A tall white cabinet needs a dark band along the top of its front, as the ground for a name.

Take the cabinet's top left front corner as datum. The band starts there and runs right. The painted steel front skin behind it is flat, save for the first 3 mm from the left, where it bends round to the side, but ends 2 mm below the datum, where the edge of the roof sheet shows; the band should hide that edge. The roof lifts straight up for service and must stay free. The opening for the doors begins 207 mm below the datum, and the skin ends 2240 mm to the right.

No screw heads may show. It carries no load but its own weight, indoors, and is wiped with alcohol. 20 a year.

I make it a flat plate, 1170 × 125 × 3 mm, in aluminium 5052. It leaves 82 mm above the doors' opening and covers about half of the front's width.

The upper edge is straight and sits at the datum, so it stands 2 mm above the skin and covers the roof's edge. It is bonded to the skin only, which hides the fastening and leaves the roof free. The adhesive starts 5 mm from the left end, clear of the skin's bend. At about 1.15 kg over 0.14 m², the adhesive is barely loaded.

The lower right corner has a 120 mm radius, so the band ends in a sweep. Laser cutting gives that outline without a tool, which suits 20 a year. Powder coat supplies the dark colour and stands wiping, but it draws thin on a sharp edge and would wear through there. So the edges round both faces are broken 0.3 mm by hand before the coat, and the laser rounds the three square corners by 1 mm. The upper left one bares a speck of the roof's edge, 1 mm long and reaching 0.4 mm in from the corner.

CAD program (build123d, mm):

```python
"""Name strip, drawn lying on its back: the origin is the datum, x runs right, y up the cabinet's front and z (UP here) out of it."""

from build123d import *

UP = (0, 0, 1)
STRIP_L, STRIP_H, STRIP_T, STRIP_R = 1170, 125, 3, 120
CORNER_R, EDGE = 1, 0.3  # powder coat draws thin on sharp corners and edges; the edges are broken by hand


def outline(points, plane=Plane.XY):
    """A closed outline; a third number rounds that corner."""
    with BuildSketch(plane) as sketch:
        with BuildLine():
            Polyline(*[p[:2] for p in points], close=True)
        make_face()
        for p in points:
            if len(p) > 2:
                fillet(sketch.vertices().sort_by_distance((*p[:2], 0))[0], p[2])
    return sketch.sketch


with BuildPart() as strip:
    extrude(outline([(0, 0, CORNER_R), (0, -STRIP_H, CORNER_R), (STRIP_L, -STRIP_H, STRIP_R), (STRIP_L, 0, CORNER_R)]), STRIP_T, dir=UP)
    chamfer(strip.edges().group_by(Axis.Z)[0] + strip.edges().group_by(Axis.Z)[-1], EDGE)

result = strip.part
```
